Above the lift-off front panel of a compressor cabinet, a fixed strip has to close the wall up to the roof, hold the panel's latches and let the compressed-air pipe out. Taking the lower left corner of this gap as datum, the posts stand at 0 and 750 mm and the roof's edge at a height of 152 mm; both posts have M6 threads 18 mm behind the face at heights of 32 and 122 mm, and the 42 mm pipe, pushed in from outside once the strip is up, passes at 633 mm along and 80 mm up in a grommet for a 58 mm hole. The panel ends 6 mm below the datum, a foam strip fills that gap, and its two latch tongues reach 9 mm above the datum, 30 mm behind the face, at 197 and 553 mm; 200 cabinets a year are built for dusty shops.

Three things meet in this strip: latches, seal and pipe. A shallow pan does all three jobs. It is 749 x 151.5 mm with flanges 30 mm deep, laser-cut and bent from 1.5 mm DC01 and powder-coated.

The lower flange works hardest. Its underside carries the foam strip that the panel closes against, and the latch tongues turn in behind its rear edge. That edge lies 30 mm behind the face because the tongues do. A flat sheet would give them nothing to hold.

The end flanges lie against the posts and have two 6.6 mm holes each, so the screws run sideways and leave the front face clean. A pan exactly as wide and as high as its gap would be 0.2 mm too big both ways with a powder coat of about 0.1 mm on each face, before any bending error. So this one stops 0.5 mm short of the gap at each end and at the top. Coated, it has 0.4 mm left at each end, which the screws take up as they draw the end flanges up to the posts, and 0.4 mm under the roof's edge, which a bead of sealant closes once the roof is on.

The 58 mm hole leaves 8 mm of rubber all round the pipe, which keeps steel off steel and dust out. At least 42.5 mm of sheet remains above and below the hole, so the grommet's lip lies on flat metal.

The part in OpenSCAD (millimetres):

```openscad
// Front header, seen from outside. The origin is the middle of its lower edge,
// 375 mm to the right of the gap's lower left corner; y points up and z out of the wall.
// CAB_X and OUTLET_X are measured from the left end of the machine's skid,
// and the heights ending in _Z from the skid's underside.

$fn = 96;

CAB_X = 510;
CAB_W = 1000;
EAVE_Z = 1365;
SHEET_T = 1.5;
CORNER_GAP = 0.5;
FIT_GAP = 0.5;  // at each end and under the roof, for powder coat and bending error
POST_W = 125;
WALL_D = 30;
SCREW_IN = 18;
HEADER_Z = 1213;
HEADER_SCREW_Z = [1245, 1335];
END_BAY = CAB_W - 2 * POST_W;
OUTLET_X = 768;
OUTLET_HOLE = 58;
COOLER_Z = 1293;
CLEAR_6 = 6.6;  // clearance hole for M6
eps = 0.01;

function bend_radius(t) = t < 6 ? t : 1.25 * t;

// How far a bend ends short of a box's corner.
function relief(t) = bend_radius(t) + t + 0.5;

// Holes through the sheet that lies on z = 0.
module pierce(d) {
    cylinder(d = d, h = 16, center = true);
}

// In the end flanges of a fixed panel, where it meets the posts.
module end_holes(width, bottom) {
    for (side = [-1, 1], z = HEADER_SCREW_Z)
        translate([side * width / 2, z - bottom, -SCREW_IN])
            rotate([0, 90, 0])
                pierce(CLEAR_6);
}

// A rectangle with its two upper corners rounded.
module round_top(w, bottom, top, r) {
    hull() {
        for (s = [-1, 1])
            translate([s * (w / 2 - r), top - r])
                circle(r);
        translate([-w / 2, bottom])
            square([w, top - r - bottom]);
    }
}

// Sheet folded down at both sides, centred along y.
module folded(span, depth, t, length) {
    rotate([90, 0, 0])
        linear_extrude(length, center = true)
            difference() {
                round_top(span, -depth, 0, bend_radius(t) + t);
                round_top(span - 2 * t, -depth - eps, -t, bend_radius(t));
            }
}

// Two opposite flanges and the face between them.
module flange_pair(span, length, depth, t, short) {
    folded(span, depth, t, length - 2 * relief(t));
    for (s = [-1, 1])
        translate([s * (span - t) / 2, 0, -(depth + relief(t)) / 2])
            cube([t, length - 2 * short, depth - relief(t)], center = true);
}

// A pan with its face on z = 0 and four flanges below.
module tray(w, h, depth, t) {
    flange_pair(w, h, depth, t, t + CORNER_GAP);
    rotate([0, 0, 90])
        flange_pair(h, w, depth, t, 0);
}

// The width is that of the gap between the posts.
module fixed_panel(width, bottom) {
    h = EAVE_Z - FIT_GAP - bottom;
    difference() {
        translate([0, h / 2, 0])
            tray(width - 2 * FIT_GAP, h, WALL_D, SHEET_T);
        end_holes(width, bottom);
    }
}

difference() {
    fixed_panel(END_BAY, HEADER_Z);
    translate([OUTLET_X - CAB_X, COOLER_Z - HEADER_Z, 0])
        pierce(OUTLET_HOLE);
}
```
